Dirt leaves the roller unit of a robot vacuum through a throat and enters a removable bin. The roller unit floats and the bin doesn't. Join them airtight.

Datum: the throat's face, at the middle of its 68 × 12 mm opening (corners 4 mm); distances run toward the bin.
- Spout round the opening: wall 1.2 mm, 2.2 mm long.
- Fixed wall: from about 6.7 to 8.6 mm, with a slot 73 × 17 mm, corners 6.5 mm. The slot is open at the top for assembly and closed later by another part.
- Bin face: flat, at 11.35 mm. The bin slides up to it along the opening's axis, thousands of times.
- The next part above is 12 mm over the opening.

The roller unit swings up by 4° about an axis 84 mm ahead of the throat and 12 mm below the opening's middle. Air inside is below room pressure and full of grit. One per robot, 100,000 a year.

At 4° the throat rises 84 × sin 4° = 5.9 mm while the fixed wall stays put. A flat foam ring can't follow that, so this is a boot of soft silicone with four zones.

A cuff 1.1 mm thick grips the spout with 0.25 mm of stretch. It is bonded there with primer and silicone adhesive, since it has to move with the throat.

Next comes a fold with 0.6 mm walls that reaches 7 mm out from the opening. It gives the boot length to spend on the swing. Whether it lasts needs a life test.

A neck fills the slot without play. Collars on both sides of the wall hold it, so the swing doesn't reach the bin's seal.

The last zone is a thin lip that flares outward and stands 0.6 mm into the bin's path. The bin bends it as it arrives, and suction then draws it onto the bin, so the latch needn't press hard.

The boot is pressed in a mould parted at the fold's crest. Silicone is soft enough to strip off the core, and two slides form the neck.

CAD program (FreeCAD, mm):

```python
"""Inlet gasket. A boot of soft silicone, along z from the deck's throat to the bin: a cuff bonded over the spout, a fold that lets the deck float,
a neck in the bay's wall, and a lip."""

import math
import FreeCAD as App
import Part
from FreeCAD import Vector

DEEP_DRAFT = 0.6
BAY_FRONT = -29.5
THROAT_Y = -23
INLET = (68, 12, 30)  # width, height, middle
INLET_CORNER, SPOUT, BOOT_NECK = 4, (1.2, 2.2), 2.5  # the spout's wall and length; the wall of the boot's neck
BOOT_FOLD = (7, 3.4)  # its crest: outward from the opening, and back from the throat
DUCT_Y = -32
GASKET_ROOM = 2
INLET_LIP = 0.6
BIN_FRONT = DUCT_Y - GASKET_ROOM
BIN_TOP = 63.5


def lean(height, angle=DEEP_DRAFT):
    """How far a wall's draft takes it over that height."""
    return height * math.tan(math.radians(angle))


def frame(width, height, corner, profile):
    """The profile (outward, z) led round an opening with round corners."""
    origin, axis = Vector(0, 0, 0), Vector(0, 0, 1)
    points = [Vector(corner + outward, 0, z) for outward, z in profile]
    section = Part.Face(Part.makePolygon(points + points[:1]))
    bend = section.revolve(origin, axis, 90)
    x, y = width / 2 - corner, height / 2 - corner
    centres = [Vector(x, y, 0), Vector(-x, y, 0), Vector(-x, -y, 0), Vector(x, -y, 0)]
    pieces = []
    for i, centre in enumerate(centres):
        run = centres[(i + 1) % 4] - centre
        pieces.append(bend.rotated(origin, axis, 90 * i).translated(centre))
        pieces.append(section.rotated(origin, axis, 90 * (i + 1)).translated(centre).extrude(run))
    return pieces[0].multiFuse(pieces[1:]).removeSplitter()


def seal_lip(root, tip, thick):
    """A lip that flares outward from z = root to z = tip; suction draws it onto the bin."""
    return [(0.2 + 1.4 * thick, root), (2.6 + 0.7 * thick, tip - 0.7 * thick), (2.6, tip), (0, root)]


cuff, wall, end = SPOUT[0] - 0.25, THROAT_Y - BAY_FRONT, THROAT_Y - BIN_FRONT + lean(BIN_TOP - INLET[2])
back, rim, (crest, fold) = wall + 2.2, BOOT_NECK + 2, BOOT_FOLD
boot = frame(*INLET[:2], INLET_CORNER, [
    (cuff, 0.1), (cuff + 1.1, 0.1), (cuff + 1.1, 1.6), (crest, fold - 0.7), (crest, fold + 0.7), (1.8, 5.2), (1.8, wall - 0.9), (rim, wall - 0.9), (rim, wall), (BOOT_NECK, wall), (BOOT_NECK, back),
    (rim, back), (rim, back + 1.1), *seal_lip(back + 1.1, end + INLET_LIP, 0.6), (0, 4.95), (crest - 0.6, fold + 0.2), (crest - 0.6, fold - 0.2), (cuff, 2)])

result = boot
Part.show(result)
```
